The upper cover of a 95 g folding toy quadcopter closes the hull and holds the upper ends of the front hinges. Datum: x from the centre line, y toward the tail, z from the ground.

1. It meets the hull's rim at z 38.
2. Hinge posts at (±24, -17) have a shoulder at z 42.85 and a 4 mm spigot 1.4 high. Arm roots fill z 34.4 to 42.7 around them and swing outward through 123°.
3. It shares a stop for each opened arm, on the line (±25.8, -30.8) to (±26.9, -31.6).
4. The hull has 1.8 mm screw holes at (±17, -28.5) and (±16.8, 27), top face z 34.25. Round the rear pair, 3.35 mm cups 1 mm deep locate the cover. No screws may show from above.
5. An 8.5 mm button at (0, 0.4), top z 48.3, must stay captive by its 10.8 mm flange, top z 44.8. A 1.2 mm key on the flange, on the tail side up to y 5.7 and z 46.1, must keep it from turning.
6. Hold down a battery, top z 32.25 and from y 58 back z 37.7, that slides in from the tail.
7. Folded blades pass at z 51.
8. Each hinge sees 30 N·mm of rotor lift.
9. 100,000 a year.
10. The nose fascia's grille, x ±9.8 and up to z 40, must stay open behind. The fascia's two 3.2 mm bosses, at x ±20.8 and z 35.9, lie in open-topped lugs of the hull and must be kept down.
11. A barometer on the flight board at (6.5, 13), top z 40.2, needs a 2 mm foam pad pressed onto it.

The shell is moulded in ABS, with walls of about 1 mm. The arm slots open at the rim, so the piece draws straight out of a two-part mould.

A 6.8 mm boss comes down over each hinge post and takes its spigot in a 4.08 mm socket. It ends 0.15 mm above the arm root, which leaves the arm free. The lift presses the root up against this boss, so 1.1 mm ribs tie it to the nearest screw boss and to the opposite hinge. These ribs are thicker than the wall, and the screw bosses are solid above their 6 mm holes, so both will leave visible sink marks on the crown; a matt texture there makes them less plain.

Four bosses reach down to the hull and take 1.4 mm tapping screws from below, which keeps the top clean. A block beside each slot stops the opened arm, with a rib behind it.

A collar round the button's hole ends above its flange and keeps it in. A 0.9 mm rail runs 0.2 mm above the battery, and a 32° ramp leads the pack under it.

The model, in FreeCAD:

```python
"""Top shell."""

import math
import FreeCAD as App
import Part
from FreeCAD import Vector

SIDES = (1, -1)  # left, right
WALL = 1
HULL_T = 1
PACK_T = 0.9
DRAFT = 0.7  # degrees
LEAN = math.tan(math.radians(DRAFT))
END_PLAY = 0.15  # above and below each arm root
SMALL_PILOT = 1.1
SMALL_BOSS = 3.2
FRONT_PIVOT = (24, -17)
FRONT_Z = 34.4
FRONT_SWING = 123
REAR_Z = 6.8
FRONT_HEADING = 90
ARM_H = 11
LOBE_H = 8.3
LOBE = [(21, -10.6), (4.5, -10.6, 12), (-3.3, -7.2, 12), (-8.4, 0.5, 6), (-4, 7.4, 5), (5, 7.4, 5), (10.5, -1.5), (21, -2.2)]  # about the pivot
FRONT_STEP = [(18, -1.1), (11.2, -5.3), (11.6, -11.9)]  # where the beam of the front arm begins
JOURNAL_D = 7.4
SPIGOT_D = 4
SPIGOT_H = 1.4
RIB = 1.1
THIN_RIB = 0.9
NOSE = [(12.5, -57.2, 22), (18.4, -54.3, 4), (25.9, -44.7)]
PLAN = [*NOSE, (27.3, -35), (29.5, -15.7), (26.3, -9.5), (24.4, -3), (23.6, 11, 40), (21.6, 26, 40), (19.9, 36, 40), (18, 52), (17, 59), (15.1, 66.2, 2), (9.8, 69.3, 6), (5.5, 70.8), (3.6, 69.3)]
CROWN = [(-60, 42.1, 21, 41, 0.45), (-46, 44.5, 22.8, 43, 0.45), (-34, 46.3, 23.6, 44.8, 0.42), (-16, 47.9, 25.1, 45.9, 0.48),
         (2, 48.4, 26, 46.1, 0.5), (28, 47.4, 26, 45, 0.5), (52, 44.6, 26, 42.1, 0.5), (73, 40.7, 26, 38.2, 0.5)]
SHELL_T, SHOULDER_R, SEAM_Z = 1.05, 1.4, 38
DECK_TOP, SLOT_TOP, SLOT_END = FRONT_Z - END_PLAY, FRONT_Z + LOBE_H + END_PLAY, -2
KEEL_Z = REAR_Z + ARM_H + END_PLAY
FLOOR_TOP = KEEL_Z + HULL_T
SHOULDER_SCREW = (17, -28.5)
WAIST_SCREW = (16.8, 27)
PILOT_DEPTH = 6
OPEN_STOP = [(9, LOBE[0][1] - 0.03), (10.4, LOBE[0][1] - 0.03), (11.2, -12.6), (9, -13.9)]
SHELL_WEB = (26.7, -33.9)
RAIL_Y, RAIL_RAMP, RAIL_PLAY = (31, 47), 32, 0.2  # a rail of the top shell holds the battery down; a ramp leads under it
GRILLE_BARS = [(1.3, 2.3), (4, 5.9), (7, 9.8)]  # x at the foot and at the head
GRILLE_Z = 33.6
GRILLE_ROWS = 4
GRILLE_PITCH = 1.6
GRILLE_TOP = GRILLE_Z + GRILLE_ROWS * GRILLE_PITCH
LAMP_SCREW_X = 20.8
LAMP_Z = 35.9
LAMP_LUG_Y = -45.4
BUTTON_Y = 0.4
BUTTON_D = 8.5
BUTTON_TOP = 48.3
BUTTON_PLAY = 0.2
BEZEL_D = 10.6
COLLAR_Z = 45.2
FLANGE_D = 10.8
KEY_W = 1.2
BOARD = (40, 30, 0.8)
BOARD_Y = 7
BOARD_Z = 38.4
BOARD_TOP = BOARD_Z + BOARD[2]
BAROMETER_AT = (6.5, 6)
BAROMETER = (2.5, 2, 1)
FOAM = (4, 4, 2)
FOAM_TOP = BOARD_TOP + BAROMETER[2] + 0.67 * FOAM[2]
CELL = (23, 50, 7)
CELL_LIFT = 2.2
PACK_Z = FLOOR_TOP + 0.05
PACK_FLOOR = PACK_Z + PACK_T
PACK_SEAM = PACK_FLOOR + CELL[2] + 2 * CELL_LIFT
PACK_TOP = PACK_SEAM + 0.95


def turned(point, angle):
    c, s = math.cos(math.radians(angle)), math.sin(math.radians(angle))
    return (point[0] * c - point[1] * s, point[0] * s + point[1] * c)


def moved(corners, x, y):
    return [(c[0] + x, c[1] + y, *c[2:]) for c in corners]


def flipped(corners):
    """The same outline on the other side of the centre line."""
    return [(-c[0], *c[1:]) for c in reversed(corners)]


def both(half):
    return half + [c for c in flipped(half) if c[0]]


def sided(corners, side):
    return corners if side > 0 else flipped(corners)


def oblong(x0, x1, y0, y1, r=0):
    return [(x0, y0, r), (x1, y0, r), (x1, y1, r), (x0, y1, r)]


def strut(a, b):
    """The outline of a rib from one point to another."""
    way = (Vector(*b) - Vector(*a)).normalize() * (RIB / 2)
    return [(x + k * way.y, y - k * way.x) for (x, y), k in ((a, 1), (b, 1), (b, -1), (a, -1))]


def sides(corners, inset=0.0, z=0.0):
    """The edges of an outline through corners (x, y, radius), its sides moved inward by inset."""
    points, n = [Vector(c[0], c[1], z) for c in corners], len(corners)
    hand = math.copysign(1, sum(points[k - 1].cross(points[k]).z for k in range(n)))
    ways = [(points[(k + 1) % n] - points[k]).normalize() for k in range(n)]
    stops = []
    for k, corner in enumerate(corners):
        come, go = ways[k - 1], ways[k]
        sine = come.cross(go).z
        at = points[k] + (go - come) * (inset * hand / sine)
        if len(corner) > 2 and corner[2]:
            r = max(corner[2] - inset * math.copysign(1, sine * hand), 0.2)
            half = come.getAngle(go) / 2
            reach = r * math.tan(half)
            stops.append([at - come * reach, at + (go - come).normalize() * (r / math.cos(half) - r), at + go * reach])
        else:
            stops.append([at])
    edges = []
    for k, stop in enumerate(stops):
        if len(stop) > 1:
            edges.append(Part.Arc(*stop).toShape())
        edges.append(Part.LineSegment(stop[-1], stops[(k + 1) % n][0]).toShape())
    return edges


def ruled(lower, upper):
    """A straight loft between two sections of like edges, whose flat faces stay planes."""
    faces = [Part.Face(Part.Wire(lower)), Part.Face(Part.Wire(upper))]
    for a, b in zip(lower, upper):
        if isinstance(a.Curve, Part.Line):
            a0, a1 = [v.Point for v in a.Vertexes]
            b0, b1 = [v.Point for v in b.Vertexes]
            faces.append(Part.Face(Part.makePolygon([a0, a1, b1, b0, a0])))
        else:
            faces.append(Part.makeRuledSurface(a, b))
    skin = Part.makeCompound(faces)
    skin.sewShape()
    solid = Part.makeSolid(skin.Shells[0])
    if not solid.isValid():
        solid.fix(1e-7, 1e-7, 1e-7)
    return solid


def drafted(corners, z0, z1, inset=0.0):
    """An outline that has its size at z0 and narrows by the draft toward z1."""
    return ruled(sides(corners, inset, z0), sides(corners, inset + abs(z1 - z0) * LEAN, z1))


def slab(corners, z0, z1):
    return Part.Face(Part.Wire(sides(corners, 0, z0))).extrude(Vector(0, 0, z1 - z0))


def boss(at, z0, z1, d):
    """A round boss that is d across at its tip z0 and grows by the draft toward its root z1."""
    return Part.makeCone(d / 2, d / 2 + abs(z1 - z0) * LEAN, abs(z1 - z0), Vector(*at, z0), Vector(0, 0, z1 - z0))


def bore(at, z0, z1, d, lead=0.2, lean=0.0):
    """A hole from its mouth z0 up to z1, with a lead-in."""
    depth = z1 - z0
    profile = [(0, 0), ((d + depth * lean) / 2 + lead, 0), ((d + depth * lean) / 2, lead), ((d - depth * lean) / 2, depth), (0, depth), (0, 0)]
    face = Part.Face(Part.makePolygon([Vector(x, 0, z) for x, z in profile]))
    return face.revolve(Vector(0, 0, 0), Vector(0, 0, 1), 360).translated(Vector(*at, z0))


def pilot(at, z0, z1, d):
    """The cored hole of a tapping screw: d across halfway down, with draft."""
    return bore(at, z0, z1, d, 0.15, LEAN)


def rib(corners, tip, root):
    """A rib that has the outline at its tip and grows by the draft toward its root."""
    return ruled(sides(corners, 0, tip), sides(corners, -abs(root - tip) * LEAN, root))


def pair(at):
    return [at, (-at[0], *at[1:])]


def through(points):
    """Control points of the parabola through three points."""
    a, b, c = points
    return [a, b * 2 - (a + c) * 0.5, c]


def crown_loft(drop):
    sections = []
    for y, top, crease_x, crease_z, fall in CROWN:
        side = [Vector(crease_x, y, crease_z - drop), Vector(34, y, crease_z - drop - fall * (34 - crease_x)), Vector(34, y, 25)]
        chain = side + [Vector(-p.x, y, p.z) for p in reversed(side)]
        arch = Part.BezierCurve()
        arch.setPoles(through([chain[-1], Vector(0, y, top - drop), chain[0]]))
        sections.append(Part.Wire([*(Part.LineSegment(a, b).toShape() for a, b in zip(chain, chain[1:])), arch.toShape()]))
    return Part.makeLoft(sections, True, False, False, 8)


def shell_body(inset=0.0):
    """The top shell's outer body or, with an inset, the room under it."""
    return drafted(both(PLAN), SEAM_Z - bool(inset), 50, inset).common(crown_loft(inset * SHELL_T / WALL)).removeSplitter()


def opened(corners):
    """Points about the front arm's pivot, where they lie when the arm is open."""
    return moved([turned(c, FRONT_HEADING - FRONT_SWING) for c in corners], *FRONT_PIVOT)


def arm_slot(side, z0, z1):
    """It ends on the leading flank of the opened front arm."""
    inner, outer = opened([(along, FRONT_STEP[-1][1] - 0.03) for along in (0, 25)])
    return drafted(sided([inner, outer, (40, SLOT_END), (inner[0], SLOT_END)], side), z0, z1)


def shell_openings():
    """What opens the top shell's wall from below: the arm slots and a notch behind the grille."""
    return [*(arm_slot(side, SEAM_Z - 1, SLOT_TOP) for side in SIDES), drafted(oblong(-GRILLE_BARS[-1][1], GRILLE_BARS[-1][1], -70, -54), SEAM_Z - 1, GRILLE_TOP)]


def button_key(grow=0.0):
    return oblong(-KEY_W / 2 - grow, KEY_W / 2 + grow, BUTTON_D / 2 - 0.5, FLANGE_D / 2 + 5 * grow - 0.1)


def battery_rail():
    (front, knee), foot = RAIL_Y, PACK_TOP + RAIL_PLAY
    end = knee + (50 - foot) / math.tan(math.radians(RAIL_RAMP))
    return ruled(sides(oblong(-THIN_RIB / 2, THIN_RIB / 2, front, knee), 0, foot), sides(oblong(-THIN_RIB / 2, THIN_RIB / 2, front, end), (foot - 50) * LEAN, 50))


def make_top_shell():
    centre = (0, BUTTON_Y)
    # the sockets of the hinge posts bear on the arms' roots
    inside = [boss(at, SLOT_TOP, 50, JOURNAL_D - 0.6) for at in pair(FRONT_PIVOT)]
    for at, post, stop in zip(pair(SHOULDER_SCREW), pair(FRONT_PIVOT), pair(SHELL_WEB)):
        inside += [rib(strut(at, post), SLOT_TOP + END_PLAY, 50), rib(strut(at, stop), SEAM_Z + 0.2, 50)]
    inside += [rib(strut(*pair(FRONT_PIVOT)), SLOT_TOP + END_PLAY, 50), *(rib(sided(opened(OPEN_STOP), side), SEAM_Z + 0.1, 50) for side in SIDES)]
    inside += [boss(spot, DECK_TOP, 50, SMALL_BOSS) for at in (SHOULDER_SCREW, WAIST_SCREW) for spot in pair(at)]
    # the battery's rail, ribs that keep the fascia's bosses in their lugs, and one that presses the foam on the barometer
    inside.append(battery_rail())
    inside += [rib(strut((x, LAMP_LUG_Y - 3), (x, LAMP_LUG_Y - 0.5)), LAMP_Z + SMALL_BOSS / 2 + 0.06, 50) for x in (LAMP_SCREW_X, -LAMP_SCREW_X)]
    inside.append(rib(moved(strut((-FOAM[0] / 2, BOARD_Y), (FOAM[0] / 2, BOARD_Y)), *BAROMETER_AT), FOAM_TOP, 50))
    inside.append(boss(centre, COLLAR_Z, 50, FLANGE_D + 0.3))
    inside = inside[0].multiFuse(inside[1:]).removeSplitter().common(crown_loft(SHELL_T / 2))

    piece = shell_body()
    shoulders = [e for e in piece.Edges
                 if e.BoundBox.ZMin > SEAM_Z + 1
                 and abs(e.CenterOfMass.x) > NOSE[-1][0]
                 and NOSE[-1][1] < e.CenterOfMass.y < FRONT_PIVOT[1]]
    piece = piece.makeFillet(SHOULDER_R, shoulders)
    piece = piece.cut(shell_body(WALL))
    piece = piece.cut(shell_openings())
    piece = piece.fuse(inside).removeSplitter()
    piece = piece.cut([pilot(spot, DECK_TOP, DECK_TOP + PILOT_DEPTH, SMALL_PILOT) for at in (SHOULDER_SCREW, WAIST_SCREW) for spot in pair(at)])
    piece = piece.cut([bore(at, SLOT_TOP, SLOT_TOP + SPIGOT_H + 0.15, SPIGOT_D + 0.08) for at in pair(FRONT_PIVOT)])
    # button opening with its lead-in, bevel and keyway
    piece = piece.cut(boss(centre, 50, COLLAR_Z, BUTTON_D + 2 * BUTTON_PLAY - 0.05))
    piece = piece.cut(Part.makeCone((BUTTON_D + 1.2) / 2, BUTTON_D / 2, 0.6, Vector(*centre, COLLAR_Z)))
    piece = piece.cut(Part.makeCone(BUTTON_D / 2, BEZEL_D / 2 + 0.1, 1.2, Vector(*centre, BUTTON_TOP - 0.3 - 1.2 / 2)))
    piece = piece.cut(slab(moved(button_key(BUTTON_PLAY), *centre), COLLAR_Z, COLLAR_Z + 1.4))
    return piece.removeSplitter()


result = make_top_shell()
Part.show(result)
```
